Design the last gear in the wheel drive of a small floor robot: it turns the axle at about 82 rpm with 0.3 N m, and 1 N m for a moment at stall. It is driven at 3.75 to 1 by an acetal pinion of 12 teeth, module 0.7, profile shift +0.3, on a centre distance of 19.95 mm. Taking the gear's inner face as zero, the axle has a knurled 5 mm seat from -6 mm, where it steps up to 6 mm, to +5.1 mm; a 6 x 9 mm bush ends at -6.2 mm and must be kept from sliding out, and a second bush begins at +5.3 mm. The pinion's own large wheel, 32.5 mm across, turns on the same centre distance between -4.9 and -0.9 mm. The greased case leaves a 17.3 mm radius, and 600,000 gears are needed a year.

The ratio gives 45 teeth, with a shift of -0.3 to keep the centre distance. I mould the gear in PA6, which takes shocks and runs well against acetal. At stall the tooth force is 1 N m / 15.75 mm = 63 N, so the face is 5 mm wide. The root then sees roughly 50 MPa, which nylon stands briefly but not for long; this is to be tested.

A sleeve reaches back to the axle's step and covers the edge of the bush. It can be only 7.1 mm across, because the neighbouring wheel's teeth pass 3.7 mm from the axis.

The bore is 4.94 mm on the 5 mm knurl and grips over 5.9 mm. One newton metre there is 400 N over 93 mm², or 4.3 MPa. The rest of the bore is relieved, so that the axle starts straight. Recesses in both faces leave a 2.2 mm web, which keeps the thickness even and the teeth round as the part cools.

CAD program (CadQuery, mm):

```python
"""Output gear."""

import math
import cadquery as cq


def polar(radius, angle, x=0, y=0):
    return x + radius * math.cos(math.radians(angle)), y + radius * math.sin(math.radians(angle))


MODULE = 0.7
WHEEL_TEETH = 45
SHIFT = 0.3
BACKLASH = 0.12
OUTPUT_Z = 12.2
AXLE_SEAT_D = 5
AXLE_ENDS = (-19, -6, 6.2, 17.3, 20.3)
KNURL_GRIP = 0.06


def teeth(count, shift=0.0, module=MODULE):
    """Involute teeth of 20 degrees, the first on +x."""
    pitch = module * count / 2
    base, tip, root = pitch * math.cos(math.radians(20)), pitch + module * (1 + shift), pitch - module * (1.25 - shift)
    involute = lambda r: math.tan(math.acos(base / r)) - math.acos(base / r)
    thickness = module * (math.pi / 2 + 2 * shift * math.tan(math.radians(20))) - BACKLASH / 2
    half = lambda r: math.degrees(thickness / 2 / pitch + involute(pitch) - involute(max(r, base)))
    start = base if base > root + 0.1 else root
    middle = (2 * start + tip) / 3
    step = 360 / count
    outline = cq.Workplane("XY").moveTo(*polar(root, -half(root)))
    for k in range(count):
        a = step * k
        if root < start:
            outline = outline.lineTo(*polar(start, a - half(start)))
        outline = (
            outline
            .threePointArc(polar(middle, a - half(middle)), polar(tip, a - half(tip)))
            .lineTo(*polar(tip, a + half(tip)))
            .threePointArc(polar(middle, a + half(middle)), polar(start, a + half(start)))
        )
        if root < start:
            outline = outline.lineTo(*polar(root, a + half(root)))
        if k < count - 1:
            outline = outline.lineTo(*polar(root, a + step - half(root)))
    return outline.close()


def turned(inner, outer, z0, z1, draft):
    """A ring, or a disc if inner is 0, from z0 to z1, narrowing toward z1 by the draft."""
    lean = abs(z1 - z0) * math.tan(math.radians(draft))
    return (
        cq.Workplane("XZ")
        .polyline([(inner, z0), (outer, z0), (outer - lean, z1), (inner + lean if inner else 0, z1)])
        .close()
        .revolve(360, (0, 0), (0, 1))
    )


foot = AXLE_ENDS[2] - OUTPUT_Z

wheel = (
    teeth(WHEEL_TEETH, -SHIFT).extrude(5)
    .cut(turned(5.4, 12.6, 0, 1.4, 3))
    .cut(turned(5.4, 12.6, 5, 3.6, 3))
    .union(cq.Workplane("XY", origin=(0, 0, 5)).circle(5.2).extrude(0.1))
    .union(turned(0, 3.55, 0, foot, 0.55))  # this sleeve and the wheel's hub keep the axle in its bush
)

bore = cq.Workplane("XY", origin=(0, 0, foot)).circle((AXLE_SEAT_D - KNURL_GRIP) / 2).extrude(5.1 - foot)

result = wheel.cut(bore).cut(turned(0, AXLE_SEAT_D / 2 + 0.07, foot, -0.8, 0.55))
```
